A flat roller presses on the back of a slide's drive belt and bends it 51 degrees toward the drive pulley. Everything is measured from the roller's axis and mid-width. The belt, 22 mm wide, arrives with its back 15 mm below the axis. The roller turns on two 6800 bearings (10 × 19 × 5), whose facing sides stand 16 apart on a sleeve that is already there. It sits in a pocket 29.1 wide with a ceiling 16.6 above the axis, rounded into the side walls with a 2.5 radius. On the side where the belt arrives, the slide's top cover ends 6.9 short of the axis, its underside 14.9 above it. The pulley's teeth, 27.8 across, have their centre 31 away. Belt tension reaches 585 N, so the roller is pushed with 2 × 585 × sin 25.5° = 504 N, at up to about 1230 rpm. The belt mustn't wander off. 800 a year, indoors.

The belt's height fixes a 30 mm track. I make it 24 wide for the 22 mm belt, with a 1.2 mm rim at each side, 32 across, to keep the belt on. The rims run under the ceiling's rounded corners, which their outer edges still clear by 0.27 mm. They clear the top cover's end by 0.4 and the pulley's teeth by about 1.1.

It is turned from 6061-T6 bar and anodised. The track and one bearing seat are cut in one holding, the second seat from the other end in a collet, which keeps all three true.

The push always comes from the same side while the roller turns, so loose outer rings would creep in their seats. The seats are therefore bored 18.98, a light press for the 19 mm rings. They are 5.2 deep and end at a 17 mm bore, whose shoulders stand 16 apart and touch only the outer rings. That leaves 5.5 mm of wall under the belt.

The part in FreeCAD (millimetres):

```python
"""Snub roller."""

import FreeCAD as App
import Part
from FreeCAD import Vector

LEAD_IN = 0.3  # at the mouths of the bearing seats
PULLEY_FACE = 24
ROLLER_D, ROLLER_FLANGE_D, ROLLER_FLANGE_T = 30, 32, 1.2  # the belt's track, and the rims that keep the belt on it
SMALL_BEARING = (10, 12.9, 19, 5)  # bore, inner ring, outside, width
BEARING_GAP, BEARING_SHOULDER_D = 16, 17
BEARING_SEAT_D = SMALL_BEARING[2] - 0.02  # N7, for bearings with C3 clearance: the outer rings turn under the belt's pull, and hold the wheel sideways


def turned(profile):
    """A solid of revolution about z through (diameter, z)."""
    points = [Vector(d / 2, 0, z) for d, z in profile]
    outline = Part.makePolygon(points + points[:1])
    return Part.Face(outline).revolve(Vector(0, 0, 0), Vector(0, 0, 1), 360)


def bearing_seats(face):
    """Half the bore of a wheel on two 6800 bearings, from that face to its middle."""
    return [(BEARING_SEAT_D + 2 * LEAD_IN, face), (BEARING_SEAT_D, face - LEAD_IN), (BEARING_SEAT_D, BEARING_GAP / 2), (BEARING_SHOULDER_D, BEARING_GAP / 2)]


def both_ends(half):
    return half + [(d, -z) for d, z in reversed(half)]


side = PULLEY_FACE / 2
face = side + ROLLER_FLANGE_T
roller = turned(both_ends([(ROLLER_D, side), (ROLLER_FLANGE_D, side), (ROLLER_FLANGE_D, face)] + bearing_seats(face)))

result = roller
Part.show(result)
```
